This piece lines the exit of a dog ball launcher and trims the hole in its drum-shaped shell; 50 mm balls leave through it at up to 11 m/s, and 50,000 are needed a year. Measured from the mouth's centre on the line of throw, which rises at 38°, the ball channel behind has a 56 mm bore and a 60.6 mm socket whose floor lies 28.4 mm back, with a flat for a latch on its left and right, 32.4 mm from the line, and on each flat a 6 mm wide barb, tip 33.25 mm from the line and catching face 28.4 mm back. The shell's curved front, supplied as a surface, has a round seat 100.4 mm across and 1.3 mm deep round a 92 mm opening, centred 3.5 mm below the mouth and facing 11° upward; the piece goes on last, from outside, and must come off when a 2 mm key is pushed outward through the channel's side holes, 30.8 mm back.

The piece has to bridge two parts that point different ways: a channel at 38° and a seat at 11°. I make it one ABS moulding drawn along the line of throw, so the bore needs no slide. The bore is 55.8 mm at the back and widens outward by 0.9° a side, which gives draft and leaves a step of only about 0.1 mm against the ball. Its front edge is rounded by 2 mm.

The sleeve ends 28 mm back, 0.4 mm short of the socket's floor, so the flange seats first. The flange is 100 mm across, follows the drum and stands 0.7 mm proud.

Two latches, 15 mm wide, reach 32 mm back, past the key holes. Each has a 6.6 x 5 mm eye for its barb, formed by a slide. Springing 0.8 mm over the barb on about 24 mm of free length strains a 2 mm root by 1.5 × 2 × 0.8 / 24² = 0.4 %, which ABS bears repeatedly.

The part in CadQuery (millimetres):

```python
"""Muzzle."""

import math
import cadquery as cq

SEAM = 17
RISE = 200
SIDE, FRONT, BACK = (111, 4, 27, 5), (140, 5, 50, 2.6), (130, 9, 44, 5)  # reach at the seam; lean and curl over RISE; the curl's power
FULLNESS, EGG = 2.1, 0.04  # the plan is a little fuller than an ellipse, and wider in front
PAW_AT, PAW_RADII, PAW_TURN, PAW_BLEND = (69, -48, 8), (56, 78, 68), -29, 15
RING_POINTS = 120
MOUTH, ELEVATION = (0, -120, 145.5), 38
BORE, SLEEVE, LIP_R = 56, 28, 2
FLANGE_AT, FLANGE_D, FLANGE_TILT, FLANGE_PROUD = (0, -122, 142), 100, 11, 0.7
REBATE = 1.3
LATCH_X = 32.3
LATCH_T = 1.8
LATCH_W = 15
LATCH_AT = 28.8
LATCH_EYE = (6.6, 5)


def tan(degrees):
    return math.tan(math.radians(degrees))


def polar(r, degrees):
    return r * math.cos(math.radians(degrees)), r * math.sin(math.radians(degrees))


def rising(degrees):
    """The way forward, so many degrees above level."""
    return (0, *polar(1, 180 - degrees))


BARREL = cq.Plane(origin=MOUTH, xDir=(1, 0, 0), normal=rising(ELEVATION))  # z is the line of throw


def pillar(d, start, end, draft=1):
    """A round of diameter d at height start that widens by its draft toward the greater height end."""
    height = end - start
    return cq.Solid.makeCone(d / 2, d / 2 + height * tan(draft), height, pnt=cq.Vector(0, 0, start))


def block(x, length, width, end, draft=0.6):
    """At x, a block of that length and width at height 0 that narrows by its draft toward height end."""
    less = abs(end) * tan(draft)
    return (
        cq.Workplane("XY")
        .center(x, 0)
        .rect(length, width)
        .workplane(offset=end)
        .rect(length - 2 * less, width - 2 * less)
        .loft(ruled=True)
    )


def beyond_skin(p):
    """About how far a point lies outside the drum and its paws."""
    x, y, z = abs(p[0]), p[1], max(p[2], SEAM - 2)
    h = min((z - SEAM) / RISE, 1.1)
    side, front, back = (reach - lean * h - curl * max(h, 0) ** power for reach, lean, curl, power in (SIDE, FRONT, BACK))
    deep = (2 * y + front - back) / (front + back)
    drum = side * (((x / side / (1 - EGG * deep)) ** FULLNESS + abs(deep) ** FULLNESS) ** (1 / FULLNESS) - 1)
    (c, s), dx, dy = polar(1, PAW_TURN), x - PAW_AT[0], y - PAW_AT[1]
    unit = [v / r for v, r in zip((dx * c - dy * s, dx * s + dy * c, z - PAW_AT[2]), PAW_RADII)]
    size = math.hypot(*unit)
    paw = (size - 1) * size / math.hypot(*(u / r for u, r in zip(unit, PAW_RADII)))
    return min(drum, paw) - PAW_BLEND / 6 * max(1 - abs(drum - paw) / PAW_BLEND, 0) ** 3


def on_skin(start, way, inset=0, guess=125):
    """Where the line from start along way lies inset under the skin."""
    far = guess
    for _ in range(12):
        p = [a + far * b for a, b in zip(start, way)]
        off = beyond_skin(p)
        slope = [(beyond_skin([v + 0.01 * (i == k) for i, v in enumerate(p)]) - off) / 0.01 for k in range(3)]
        far -= (off + inset * math.hypot(*slope)) / sum(a * b for a, b in zip(slope, way))
    return cq.Vector(*(a + far * b for a, b in zip(start, way)))


def ring(z, inset=0):
    """The skin's section through height z; it starts at the back."""
    ways = [polar(1, 90 + 360 * k / RING_POINTS) for k in range(RING_POINTS)]
    return [on_skin((0, 0, z), (x, y, 0), inset) for x, y in ways]


def closed(points):
    edge = cq.Edge.makeSpline(points, periodic=True, parameters=list(range(len(points) + 1)))
    return cq.Wire.assembleEdges([edge])


def lofted(sections, ruled=False):
    return cq.Solid.makeLoft([closed(points) for points in sections], ruled)


def brow(inset):
    """The part of the drum that the muzzle lies on."""
    return lofted([ring(z, inset)[::3] for z in range(84, 211, 14)])


def flange_edge(larger, inset=0):
    """The muzzle flange's round outline, inset under the skin."""
    way = rising(FLANGE_TILT)
    face = cq.Plane(origin=FLANGE_AT, xDir=(1, 0, 0), normal=way)
    starts = [face.toWorldCoords(polar(FLANGE_D / 2 + larger, a)).toTuple() for a in range(-90, 270, 10)]
    return [on_skin(start, way, inset, guess=0) for start in starts]


def at_root(edge):
    """Whether an edge lies where the sleeve's clearance meets the skin."""
    p = edge.positionAt(0.5)
    return abs(math.hypot(p.x, p.y) - BORE / 2 - 2.2) < 0.5


def make_muzzle():
    """Built about the line of throw."""
    front, back = (BARREL.toLocalCoords(brow(inset)) for inset in (-FLANGE_PROUD, REBATE - 0.05))
    latches = [(side * (LATCH_X + LATCH_T / 2), 0) for side in (-1, 1)]

    clearance = (
        cq.Workplane("XZ")
        .polyline([(0, -SLEEVE), (BORE / 2 + 1, -SLEEVE), (BORE / 2 + 1.9, 0.9 - SLEEVE), (BORE / 2 + 2.8, 30), (0, 30)])
        .close()
        .revolve(360, (0, 0, 0), (0, 1, 0))
    )
    behind = cq.Workplane(obj=back).cut(clearance)
    behind = behind.edges("%BSPLINE").filter(at_root).fillet(1.2)
    for x, _ in latches:
        behind = behind.cut(block(x, LATCH_T + 0.3, LATCH_W, -LATCH_AT - 3.2))

    bevel = [[BARREL.toLocalCoords(p) for p in flange_edge(*step)] for step in ((-1.8, 2.5), (0, 0), (-1.2, -1.5))]  # its edge is bevelled both ways
    ends = [[cq.Vector(p.x, p.y, z) for p in edge] for edge, z in ((bevel[0], -40), (bevel[2], 25))]
    muzzle = (
        cq.Workplane(obj=lofted((ends[0], *bevel, ends[1]), ruled=True))
        .intersect(cq.Workplane(obj=front))
        .cut(cq.Workplane(obj=pillar(BORE - 0.2, -SLEEVE - 1, 30, 0.9)))
    )
    face = next(f for f in muzzle.faces("%BSPLINE").vals() if f.innerWires())
    muzzle = muzzle.newObject(face.innerWires()[0].Edges()).fillet(LIP_R)
    eyes = (
        cq.Workplane("XY", origin=(0, 0, -LATCH_AT))
        .pushPoints(latches)
        .box(LATCH_T + 1, *LATCH_EYE, centered=(True, True, False))
    )  # eye for the channel's barb
    return muzzle.cut(behind).cut(eyes)


result = make_muzzle()
```
